The head of a toy dinosaur, roughly a quarter of a kilo, turns 25 degrees each way about an upright axis, and this piece carries it and turns it. From the centre of the head's hollow neck ball (33 mm radius, 1.8 mm wall, split in left and right halves, open from 11 mm behind its centre), slots 9.2 mm across pierce the ball at top and bottom, 3.5 mm fore and aft at the split and 3.1 mm at their ends; the torso has 4.1 mm bearings that start 33.8 mm above and below, the lower one 2.6 mm thick. A flat link comes from behind, 17 to 14.5 mm below the centre, with a 3.75 mm eye 11 mm to the right of the axis and a slot 1.6 mm wide that runs from the eye's centre 3.2 mm along the link; it pushes and pulls with up to 21 N, 50,000 sets a year.

Axle, key and lever can be one flat moulding. A 3 mm acetal blade stands upright in the ball, and its ends fill the slots, so the head's halves close round it and it turns them without a screw. Shoulders inside the ball, 14 mm across, keep it from slipping through. Beyond the ball are journals of 3.8 mm, 3.4 mm long. Acetal runs dry in the torso's bearings, with 0.15 mm of play all round.

The lever grows from the blade and carries a 3.6 mm pin. At the blade's edge the link's arm is 6.5 mm and the lever is 6.4 mm high, so 21 × 6.5 / (6.4 × 3² / 6) = 14 MPa, low for acetal. The blade works harder. The link pushes 19.4 mm above the middle of the lower bearing and 51.1 mm below that of the upper one, which bends the blade with up to 21 × 19.4 × 51.1 / 70.5 = 295 N mm. That makes 295 / (9 × 3² / 6) = 22 MPa, about a third of acetal's yield stress.

A small lug on the pin points away from the axis. The link passes it only when turned square to its working line, and can't lift off in use. The mould parts in the middle of the blade, so pin, lug and journals need no slide.

CAD program (FreeCAD, mm):

```python
"""Neck spindle. X runs to the dinosaur's left, Y up from the floor and Z forward; the neck ball's centre lies at X 0, Y 217.5, Z 0."""

import FreeCAD as App
import Part
from FreeCAD import Vector

PLAY = 0.2
LEAD_IN = 0.4  # chamfers at the blade's ends


def slab(corners, z0, z1):
    """An outline drawn from z0 to z1."""
    points = [Vector(x, y, z0) for x, y in corners]
    return Part.Face(Part.makePolygon(points + points[:1])).extrude(Vector(0, 0, z1 - z0))


def rod(start, end, d):
    """A round bar between two points, which lie in the middle of the blade's thickness if they have no z."""
    way = Vector(*end) - Vector(*start)
    return Part.makeCylinder(d / 2, way.Length, Vector(*start), way)


def both_sides(half):
    """A symmetric outline from its half at +X, listed from -Y to +Y."""
    return [*half, *[(-x, y) for x, y in half[::-1] if x]]


RIB = 1.2  # thickness of the lug
NECK = (-83, 217.5)
NECK_R = 33
CASE_WALL = 1.5
CRANK_AT = (-5, 55, 184)
BODY_CEILING = 8.8
FLAT_LINK_T = 2.5
CRANK_SEAT = 5.8
CRANK_UP = BODY_CEILING + CASE_WALL + PLAY
LEVER_PIN = 3.6
LEVER_LUG = 3
NECK_LEVER = -11
NECK_LINK_Z = CRANK_AT[2] + CRANK_UP + CRANK_SEAT + PLAY
SPINDLE_T, SPINDLE_KEY, JOURNAL_L = 3, 4.5, 3.4
NECK_JOURNAL_D = 3.8


def spindle(low, high, shoulder, journal, lever, link_z):
    """A blade whose ends key into a shell between its halves, with a journal at each end and a lever for a link. Y is up."""
    k, seat, over = SPINDLE_KEY, link_z - PLAY, link_z + FLAT_LINK_T + 2 * PLAY
    blade = slab(both_sides([
        (k - LEAD_IN, low), (k, low + LEAD_IN), (k, low + shoulder),
        (k + 2.5, low + shoulder + 0.7), (k + 2.5, low + shoulder + 3), (k, low + shoulder + 5),
        (k, high - shoulder - 5), (k + 2.5, high - shoulder - 3), (k + 2.5, high - shoulder - 0.7),
        (k, high - shoulder), (k, high - LEAD_IN), (k - LEAD_IN, high),
    ]), -SPINDLE_T / 2, SPINDLE_T / 2)
    arm = slab([(0, seat - 8), (0, seat), (lever - 3, seat), (lever - 3, seat - 3)], -SPINDLE_T / 2, SPINDLE_T / 2)
    blade = blade.fuse(arm).removeSplitter()
    rods = [
        rod((0, low - JOURNAL_L), (0, low), journal),
        rod((0, high), (0, high + JOURNAL_L), journal),
        rod((lever, seat - 1), (lever, over + 2.2), LEVER_PIN),
    ]
    lug = Part.makeBox(LEVER_LUG, 1.8, RIB, Vector(lever - LEVER_LUG, over, -RIB / 2))  # keeps the link on
    return blade.multiFuse([*rods, lug]).removeSplitter()


NECK_SPINDLE = (NECK[1] - NECK_R - 0.6, NECK[1] + NECK_R + 0.6)

result = spindle(*NECK_SPINDLE, 2.9, NECK_JOURNAL_D, NECK_LEVER, NECK_LINK_Z)
Part.show(result)
```
